- Blanks unused breaker positions in the steel inner cover of a distribution board, so that no finger reaches live parts.
- Window: 46 wide in 1.2 mm sheet, 542 long, with breakers at 18 pitch. Breaker noses, 45 wide, fill the rest of it.
- Each part covers six positions. An electrician must be able to open any number of them, one at a time, and the rest must stay in place.
- Fitted by hand from the front; positions are opened by hand with the cover off. A push with a finger must not send it through.
- Space: 15 in front of the sheet and 8 behind it.
- Indoors, next to warm breakers; it must not feed a flame.
- 24,000 a year, eight per board.

Each of the six poles has to hold by itself once its neighbour is gone. So I mould six complete caps, each 17 long, with 1 mm slits between them and only a 0.5 mm web across the top. The slits' edges at the web stay sharp, so that it tears there.

PC-ABS V0 is tough enough for snap legs and resists flame. The roof is 1.6 mm thick, the legs are about 1.4, and the end walls taper from 1.3 at the roof to 1.05 at their free edge. The legs stand 0.15 mm wider than the window on each side and press on its edges. Barbs catch behind the sheet with 0.4 mm of play, and slides in the mould form the grooves over them.

Beads make the part 50 wide, 2 mm over the sheet on each side, so it cannot be pushed through. The cap stands 12 proud, enough to grip. End walls close every pole, and they stand clear of the legs, which stay free to flex.

The part in CadQuery (millimetres):

```python
"""Pole filler."""

import cadquery as cq

ESC_T = 1.2
WINDOW = 46
PITCH = 18
WAYS = 6
MODULE_L = WAYS * PITCH
FILLER_W = 50
FILLER_H = 12
FILLER_LEG = 4.5
FILLER_T, FILLER_SLIT, FILLER_WEB, FILLER_R = 1.6, 1, 0.5, 0.7
SIDES = (-1, 1)


def drafted(width, length, z0, z1, at=(0, 0), draft=1):
    """A block that narrows from z0 to z1."""
    plane = cq.Plane(origin=(*at, z0), xDir=(1, 0, 0), normal=(0, 0, 1 if z1 > z0 else -1))
    return cq.Workplane(plane).rect(width, length).extrude(abs(z1 - z0), taper=draft)


def blank_pole():
    """One pole of the filler. Its legs are drawn free, 0.15 wider each side than the window that they press on."""
    x, length, ceiling = WINDOW / 2 + 0.15, PITCH - FILLER_SLIT, FILLER_H - FILLER_T
    outside = [(x - 0.6, -FILLER_LEG), (x + 0.8, -ESC_T - 0.9), (x + 0.8, -ESC_T - 0.45), (x, -ESC_T - 0.4),  # barb
               (x, 0), (FILLER_W / 2, 0), (FILLER_W / 2, 1.4), (x, 1.4), (x - 0.2, FILLER_H)]
    half = [(x - 1.6, ceiling), (x - 1.3, -FILLER_LEG)] + outside
    pole = (
        cq.Workplane("XZ")
        .polyline(half + [(-u, v) for u, v in half[::-1]])
        .close()
        .extrude(length / 2, both=True)
    )
    pole = pole.edges("|Y").edges(">>Z[-2]").fillet(FILLER_R)
    pole = pole.edges("|Y").edges(">Z").fillet(FILLER_R + FILLER_T)
    pole = pole.intersect(
        drafted(2 * WINDOW, length, 0, FILLER_H).union(drafted(2 * WINDOW, length, 0, -FILLER_LEG))
    )
    for s in SIDES:  # end walls, which stand clear of the legs
        pole = pole.union(drafted(WINDOW - 5, 1.3, ceiling, 0.2, at=(0, s * (length / 2 - 1)), draft=0.7))
    return pole


pole = blank_pole()
filler = cq.Workplane("XY", origin=(0, 0, FILLER_H - FILLER_T)).box(
    WINDOW - 4.5, MODULE_L - PITCH, FILLER_WEB, centered=(True, True, False)
)
for i in range(WAYS):
    filler = filler.union(pole.translate((0, (i - (WAYS - 1) / 2) * PITCH, 0)))

# the end walls' roots; the slits over the web stay sharp, to snap
roots = filler.edges("|X").filter(
    lambda edge: abs(edge.Center().z - (FILLER_H - FILLER_T)) < 0.001
    and edge.Length() > PITCH
    and abs(edge.Center().y) < MODULE_L / 2 - 1.5
)
result = roots.fillet(FILLER_R)
```
